- Shaft of a robot's servo motor with brake and encoder; 240 a year.
- Datum: the motor's mounting face, z toward the encoder.
- Driven gear: bore 35, z = -79 to -3, key 10 x 8 x 50, held by an M12 end screw.
- Lip seal on 40 mm, z = -2 to 6.
- Front bearing: bore 40, z = 13 to 36. Rear bearing: bore 30, z = 232 to 248.
- Magnet rotor: bore 45, z = 58 to 195, bonded.
- Brake hub: bore 28, z = 260 to 285, key 8 x 7 x 22.
- Encoder: bore 10, z = 305 to 324.
- Torque 92 N m at peak, speed up to 4500 rpm; the brake holds 72. A gear may press sideways with 1.9 kN at z = -70.

Six parts have to slide on, so the diameters fall from one collar toward both ends. The collar is 50 mm across, from z = 36 to 58. The front bearing stops on one side of it and the rotor on the other. A 36 mm waist behind the rotor gives the rear bearing its shoulder.

I turn the shaft, 403 mm long, from tempered 42CrMo4 bar against a centre, and mill two keyways. At 4500 rpm the 40 mm track runs under the seal's lip at 9.4 m/s, too fast for tempered steel of some 30 HRC, so I have it induction hardened to 55 HRC. Then I grind the track and both bearing seats, the track without feed along the shaft: turning leaves a fine thread that pumps grease past the lip, and it can't be relied on for the seats' m5, which is only 9 to 11 microns wide. The bearing seats are 0.012 mm over size; the rotor's seat is 0.04 under, for the adhesive.

Strength is not critical. At the 35 mm step the gear's 1.9 kN act on 67 mm: 127 N m, or 30 MPa in bending, with 11 MPa of torsion. The drive key presses on its hub with 92 / 0.0175 = 5.3 kN over 40 x 3 mm, which is 44 MPa.

The M12 thread is 28 mm deep.

The part in build123d (millimetres):

```python
"""Large motor shaft."""

import math
from collections import defaultdict, namedtuple
from itertools import pairwise
from build123d import *

Turned = namedtuple("Turned", "outer inner edge sink", defaults=((), 0.6, 0))  # steps (d, from z, to z) outside and inside; chamfer; countersink on top
Bearing = namedtuple("Bearing", "bore outside width")
Key = namedtuple("Key", "w h length sunk")
Connector = namedtuple("Connector", "name thread nose body plug length")
Motor = namedtuple("Motor", "size side pilot circle bolt shaft stub key front rear brake_key stator gap flange barrel back brake cap tie end_screw shrink power")
fit = 0.04
snug = 0.012  # interference of the motors' ball bearings, m5
pitches = {4: 0.7, 5: 0.8, 6: 1, 8: 1.25, 10: 1.5, 12: 1.75, 16: 2, 20: 2.5, 24: 3}
m40_power = Connector("Power", 25, 34, 38, 46, 90)
large_motor = Motor("Large", 180, 114.3, 200, 12, 35, 79, Key(10, 8, 50, 5), Bearing(40, 90, 23), Bearing(30, 62, 16), Key(8, 7, 22, 4), 140, 90, 20, 215, 24, 45, 95, 6, 12, 0.18, m40_power)
encoder_h = 26
encoder_shaft = 10
HERE, OVER = Location(), Rot(180, 0, 0)
RIGHT = Rot(0, 90, 0)
MIDDLE = [(0, 0)]


def way(frame, local=(0, 0, 1)):
    """A direction of a frame, seen from outside it."""
    return [round(v, 6) + 0.0 for v in (frame * Pos(*local)).position - frame.position]


def spot(frame, x=0, y=0, z=0):
    return [round(v, 4) + 0.0 for v in (frame * Pos(x, y, z)).position]


Drilled = namedtuple("Drilled", "at along d depth kind pitch")


def holes(points, z, d, depth, kind="through", frame=HERE, pitch=None):
    """Holes that go down from z. kind: through, ream, flat (a counterbore), sink, thread (through) or blind (a thread of that depth)."""
    return [Drilled(spot(frame, x, y, z), way(frame, (0, 0, -1)), d, depth, kind, pitch or pitches.get(d)) for x, y in points]


def tap_drill(hole):
    """Diameter and full depth of the hole under a thread."""
    return round(hole.d - hole.pitch - 0.01, 1), hole.depth + 2 * hole.pitch


def drill_point(d):
    return d / 2 / math.tan(math.radians(59))


def drill(table):
    """Takes a table of holes out of the part that is being built."""
    cutters = defaultdict(list)
    for hole in table:
        plane = Plane(hole.at, z_dir=hole.along)
        if hole.kind == "sink":
            cutters["sink"].append(Solid.make_cone(hole.d / 2, hole.d / 2 - hole.depth, hole.depth, plane))
            continue
        cutters[hole.kind].append(Solid.make_cylinder(hole.d / 2, hole.depth, plane))
        if hole.kind == "blind":
            core, deep = tap_drill(hole)
            cutters["core"].append(Solid.make_cylinder(core / 2, deep, plane))
            cutters["point"].append(Solid.make_cone(core / 2, 0, drill_point(core), plane.offset(deep)))
        if hole.kind == "recess":
            cutters["point"].append(Solid.make_cone(hole.d / 2, 0, drill_point(hole.d), plane.offset(hole.depth)))
    for group in cutters.values():
        add(group, mode=Mode.SUBTRACT)


def contour(steps, edge, side=1):
    """Points (d, z) along the steps of a turned piece, with a chamfer at each outside corner; side is -1 in a bore."""
    points = []
    for k, (d, z0, z1) in enumerate(steps):
        for z, other, inward in ((z0, k - 1, 1), (z1, k + 1, -1)):
            drop = side * (d - steps[other][0]) / 2 if 0 <= other < len(steps) else math.inf
            c = min(edge, drop) if d and drop > 0 else 0
            points += [(d - 2 * side * c, z), (d, z + inward * c)][::inward] if c else [(d, z)]
    return [p for p, before in zip(points, [None, *points]) if before is None or math.dist(p, before) > 1e-6]


def lathe_sketch(points):
    with BuildSketch(Plane.XZ) as half:
        Polygon(*[(d / 2, z) for d, z in points], align=None)
    return half.sketch


def bore_contour(shape):
    inner = shape.inner or [(0, shape.outer[0][1], shape.outer[-1][2])]
    points, (d, _, top) = contour(inner, shape.edge, -1), inner[-1]
    return points[:-2] + [(d, top - (shape.sink - d) / 2), (shape.sink, top)] if shape.sink else points


def half_section(shape):
    return lathe_sketch(contour(shape.outer, shape.edge) + bore_contour(shape)[::-1])


def key_frame(d, key, z):
    """On the floor of a shaft's keyway, which looks along x."""
    return Pos(d / 2 - key.sunk, 0, z) * RIGHT


def key_body(key):
    with BuildPart() as piece:
        with BuildSketch():
            SlotOverall(key.length, key.w)
        extrude(amount=key.h)
    return piece.part


Levels = namedtuple("Levels", "barrel shield brake encoder end front rear stack")


def levels(m):
    """Where the parts of a motor begin along its axis; front, rear and stack are spans."""
    shield = m.flange + m.barrel
    brake = shield + m.back
    front, rear = m.flange + 16, shield - 3
    return Levels(m.flange, shield, brake, brake + m.brake, brake + m.cap, (front - m.front.width, front), (rear, rear + m.rear.width), (m.flange + 38, shield - 40))


def brake_bore(m):
    return m.rear.bore - 2


def shaft_shape(m):
    z = levels(m)
    ends = [-m.stub, -3, z.front[1], *z.stack, *z.rear, z.encoder - 2, z.encoder + encoder_h - 6]
    sizes = [m.shaft - 0.01, m.front.bore + snug, m.front.bore + 10, m.front.bore + 5 - fit, m.rear.bore + 6, m.rear.bore + snug, brake_bore(m) - 0.01, encoder_shaft - 0.01]
    return Turned([(d, *span) for d, span in zip(sizes, pairwise(ends))], (), 0.5)


def shaft_keys(m):
    """The drive key and the brake's key, each with its place."""
    return [(m.key, key_frame(m.shaft, m.key, 5 - m.stub + m.key.length / 2)), (m.brake_key, key_frame(brake_bore(m), m.brake_key, levels(m).brake + 2 + m.brake_key.length / 2))]


def shaft_holes(m):
    return holes(MIDDLE, m.stub, m.end_screw, 2 * m.end_screw + 4, "blind", OVER)


m = large_motor

with BuildPart() as shaft:
    revolve(half_section(shaft_shape(m)), Axis.Z)
    add([frame * key_body(key) for key, frame in shaft_keys(m)], mode=Mode.SUBTRACT)
    drill(shaft_holes(m))

result = shaft.part
```
